A drone's propeller has two hinged blades, and this part joins them to the rotor shaft. Heights run from the flange of the motor housing's bush, away from the housing.
- The shaft is 1.97 mm across and ends at 9.2 mm. It has a cross hole at 7.5 mm for a 1.2 × 6 mm screw.
- The blades' eyes are 3 mm thick, at 6.2 to 9.2 mm, and 7 mm across with bores of 3.46 mm. They pivot 8.5 mm either side of the axis and swing 99° each way.
- A plate closes the far side from 9.3 mm, held by 1.4 mm screws on the pivots.
- At 7,200 rpm each blade pulls outward with about 22 N. Lift is 0.93 N, torque 11.5 mN m.
- The bush must stay clear while lift pulls on the shaft.
- Yearly need: 400,000.

The outward pull of 22 N a blade is the main load, and the hub also takes every blade strike. PA6 is tough enough for both and moulds to shape.

Each blade turns on a post 3.2 mm across, cored 1.1 mm for its screw. Even if its far end were free, the pull would bend it with only 22 × 1.6 / 3.2 = 11 MPa at its root, and the plate takes a share. The posts end at 9.8 mm, 0.5 mm inside the plate. The plate's screws then tighten on the posts, and the eyes keep 0.1 mm of play on each face.

The bar is 7.4 mm wide and 2.8 mm thick, pocketed to a 1.2 mm floor with a rib along its middle. A boss of 4.6 mm runs up the shaft to 0.4 mm from the bush.

Between the eyes a block 6 mm wide takes the cross screw over its full length. A side pin in the mould forms that hole.

The part in build123d (millimetres):

```python
"""Hub. The face of the bush's flange lies at z = -25.8, and the brief's heights run from it toward -z."""

import math
from build123d import *

PIN_DRAFT = 0.6  # ribs, bosses and cored holes
PILOT = 1.1
WELL_FLOOR = 1.2
HOUSING_FLOOR = -25.2
SHAFT = 2.0
END_FLOAT = 0.4  # between the hub and the bush
BUSH_RIM = 0.6
PIVOT_R, BLADE_Z = 8.5, -33.5
EYE_D, EYE_THICK, BLADE_POST = 7, 3, 3.2
HUB_TOP, HUB_BOSS, HUB_THICK, HUB_WIDE = HOUSING_FLOOR - BUSH_RIM - END_FLOAT, 4.6, 2.8, EYE_D + 0.4
POST_SEAT = 0.5
HUB_PILOT = 1.0
CROSS_Z = -33.3
HUB_ACROSS = 6


def tan(degrees):
    return math.tan(math.radians(degrees))


def rectangle(x0, x1, y0, y1, radius=0):
    return [(x0, y0, radius), (x1, y0, radius), (x1, y1, radius), (x0, y1, radius)]


def outline(corners, inset=0.0, z=0.0):
    """The lines and arcs through rounded corners, moved inward by inset."""
    points = [Vector(x, y, z) for x, y, _ in corners]
    way = math.copysign(1, sum(a.cross(b).Z for a, b in zip(points, points[1:] + points[:1])))
    turns = []
    for k, (_, _, radius) in enumerate(corners):
        a, b = (points[k] - points[k - 1]).normalized(), (points[(k + 1) % len(points)] - points[k]).normalized()
        corner = points[k] + Vector(0, 0, way).cross(a + b) * (inset / (1 + a.dot(b)))
        turn = way * a.cross(b).Z / (1 + a.dot(b))
        run = abs(turn) * max(radius - math.copysign(1, turn) * inset, 0.3) if radius else 0
        turns.append((corner - a * run, a, corner + b * run))
    edges = []
    for (start, heading, end), (following, _, _) in zip(turns, turns[1:] + turns[:1]):
        if (end - start).length > 1e-6:
            edges.append(Edge.make_tangent_arc(start, heading, end))
        if (following - end).length > 1e-6:
            edges.append(Edge.make_line(end, following))
    return edges


def wall_between(a, b):
    """The flat or conical face between two edges of outlines that lie one over the other."""
    if a.geom_type == GeomType.LINE:
        return Face(Wire.make_polygon([a @ 0, a @ 1, b @ 1, b @ 0]))
    if math.dist(tuple(a.arc_center)[:2], tuple(b.arc_center)[:2]) > 1e-6:
        return Face.make_surface_from_curves(a, b)
    return Face.revolve(Edge.make_line(a @ 0, b @ 0), math.degrees(a.length / a.radius), Axis(a.arc_center, (a @ 0 - a.arc_center).cross(a % 0)))


def drafted(corners, levels, plane=Plane.XY):
    """A solid through an outline at levels (height, inset)."""
    rims = [outline(corners, inset, z) for z, inset in levels]
    walls = [wall_between(a, b) for lower, upper in zip(rims, rims[1:]) for a, b in zip(lower, upper)]
    return Solid(Shell([Face(Wire(rims[0])), *walls, Face(Wire(rims[-1]))])).transform_shape(plane.reverse_transform)


def rib(x0, x1, y0, y1, tip, root, radius=0):
    """A drafted rib that has these sizes at its tip."""
    return drafted(rectangle(x0, x1, min(y0, y1), max(y0, y1), radius), [(tip, 0), (root, -abs(root - tip) * tan(PIN_DRAFT))])


def pins(places, d, tip, root):
    """Drafted bosses or cored holes that have this diameter at their tips."""
    high, way = abs(root - tip), math.copysign(1, root - tip)
    return [Solid.make_cone(d / 2, d / 2 + high * tan(PIN_DRAFT), high, Plane((x, y, tip), z_dir=(0, 0, way))) for x, y in places]


def bores(places, d, z0, z1):
    """Short seats and pin holes, without draft."""
    return [Solid.make_cylinder(d / 2, abs(z1 - z0), Plane((x, y, min(z0, z1)))) for x, y in places]


def lead_ins(places, d, mouth, way, size=0.3):
    """Chamfers at the mouths of holes that run in along way."""
    return [Solid.make_cone(d / 2 + size, d / 2 - 0.1, size + 0.1, Plane((x, y, mouth), z_dir=(0, 0, way))) for x, y in places]


PIVOTS = [(PIVOT_R, 0), (-PIVOT_R, 0)]
HUB_FACE, PLATE_FACE = BLADE_Z + EYE_THICK / 2 + 0.1, BLADE_Z - EYE_THICK / 2 - 0.1
POST_END = PLATE_FACE - POST_SEAT


def cross_pilot(length):
    """The hole for the screw that crosses the hub."""
    return Solid.make_cylinder(HUB_PILOT / 2, length, Plane((0, -HUB_ACROSS / 2 - 0.5, CROSS_Z), z_dir=(0, 1, 0)))


floor, rim = HUB_FACE + WELL_FLOOR, HUB_FACE + HUB_THICK
with BuildPart() as hub:
    with BuildSketch(Plane.XY.offset(HUB_FACE)):
        SlotCenterToCenter(2 * PIVOT_R, HUB_WIDE)
    extrude(amount=HUB_THICK)
    with BuildSketch(Plane.XY.offset(floor)):  # a pocket with a rib along its middle
        SlotCenterToCenter(2 * PIVOT_R, EYE_D - 1.6)
        Rectangle(2 * PIVOT_R, 0.9, mode=Mode.SUBTRACT)
        Rectangle(HUB_BOSS - 1, HUB_WIDE, mode=Mode.SUBTRACT)
    extrude(amount=HUB_THICK, mode=Mode.SUBTRACT)
    add([*pins([(0, 0)], HUB_BOSS, HUB_TOP, floor), *pins(PIVOTS, BLADE_POST, rim, floor)])
    add([*pins(PIVOTS, BLADE_POST, POST_END, HUB_FACE), rib(-HUB_BOSS / 2, HUB_BOSS / 2, -HUB_ACROSS / 2, HUB_ACROSS / 2, PLATE_FACE + 0.1, HUB_FACE, 1)])
    add([*bores(PIVOTS, PILOT, POST_END, rim), *lead_ins(PIVOTS, PILOT, POST_END, 1, 0.15)], mode=Mode.SUBTRACT)
    add([*bores([(0, 0)], SHAFT, PLATE_FACE, HUB_TOP), *lead_ins([(0, 0)], SHAFT, HUB_TOP, -1), cross_pilot(HUB_ACROSS + 1)], mode=Mode.SUBTRACT)

result = hub.part
```
